- Mounting plate on the front of a glue robot's vertical slide; it carries the syringe holder below the slide.
- Datum: u up and v sideways from the slide's centre, on the plate's rear face.
- Behind it are two moving bars, u −36 to 36, with flanges at v ±42 to ±55. They have M5 threads at v ±49, u ±26 and ±10.5.
- The syringe holder, 35 mm wide, screws to the front with two M4 screws at v 0, u −144 and −160.
- For taller fixtures, the user must be able to set the holder about 35 and 70 mm higher with a hex key.
- Load: 30 N, 26 mm ahead of the front face.
- Parts standing on the table pass underneath, so keep the plate above u −180.
- 300 a year; glue and solvent.

The holder hangs well below the bars, so the plate works as a flat arm. I take 10 mm 6061-T6 plate, 208 x 114 mm, face both sides to leave 8 mm and anodise it.

Four rows of M5 counterbores lie 36.5 mm apart. That is the distance between the bars' threads at u 26 and −10.5, so any two neighbouring rows fit. On these threads the plate can stand at three heights: as drawn, 36.5 mm higher and 73 mm higher. The screw heads lie below the face.

The bars' threads at u 10.5 and −26 are 36.5 mm apart too. Left open, those would let the plate sit 15.5 mm lower: in its lowest place it would end at u −182.5, below the limit of −180, and the needle could hit the table. So I have these four threads closed before the plate is fitted, with M5 x 6 set screws and threadlocker, sunk below the flanges' faces. Only the three heights above then remain.

The load acts 30 mm ahead of the plate's mid-plane, which gives 30 x 30 = 900 N mm. Over the 140 mm below the lower screws, the plate moves forward or back by 900 x 140² / (2 x 69,000 x 4,864) = 0.03 mm. That offset is constant, so it doesn't spoil repeatability.

The plate ends at u −167, just below the lower holder screw, and leaves the space under it to the work. The holder's M4 threads go right through.

CAD program (CadQuery, mm):

```python
"""Tool plate."""

import cadquery as cq

CLEAR = {3: 3.4, 4: 4.5, 5: 5.5, 6: 6.6, 8: 9}
COUNTERBORE = {3: (6, 3), 4: (7.5, 4.5), 5: (10, 5.2)}
Z_POSE = 164
Z_LOW = 306
TOOL_SIZE, TOOL_TOP, TOOL_V, TOOL_FIRST, TOOL_PITCH = (208, 114, 8), 41, 49, 26, 36.5
TOOL_ROWS = [TOOL_FIRST - k * TOOL_PITCH for k in range(4)]
SHOULDER_Z = 269
HOLDER_SCREWS = (41, 57)

TOOL_HOLES = [(u, v) for u in TOOL_ROWS for v in (-TOOL_V, TOOL_V)]


def make_tool_plate():
    """Four rows of counterbores let it be set at three heights.
    Set screws M5 x 6 close the bars' threads at u 10.5 and -26, on which it would sit 15.5 too low."""
    thick = TOOL_SIZE[2]  # plate of 10, faced on both sides, then anodised
    return (
        cq.Workplane("XY")
        .box(*TOOL_SIZE, centered=(True, True, False))
        .translate((TOOL_TOP - TOOL_SIZE[0] / 2, 0, 0))
        .edges("|Z")
        .fillet(4)
        .faces(">Z")
        .workplane(origin=(0, 0, 0))
        .pushPoints(TOOL_HOLES)
        .cboreHole(CLEAR[5], *COUNTERBORE[5])
        .faces(">Z")
        .workplane(origin=(0, 0, 0))
        .pushPoints([(SHOULDER_Z + z - Z_LOW - Z_POSE, 0) for z in HOLDER_SCREWS])
        .hole(4, thick)
    )


result = make_tool_plate()
```
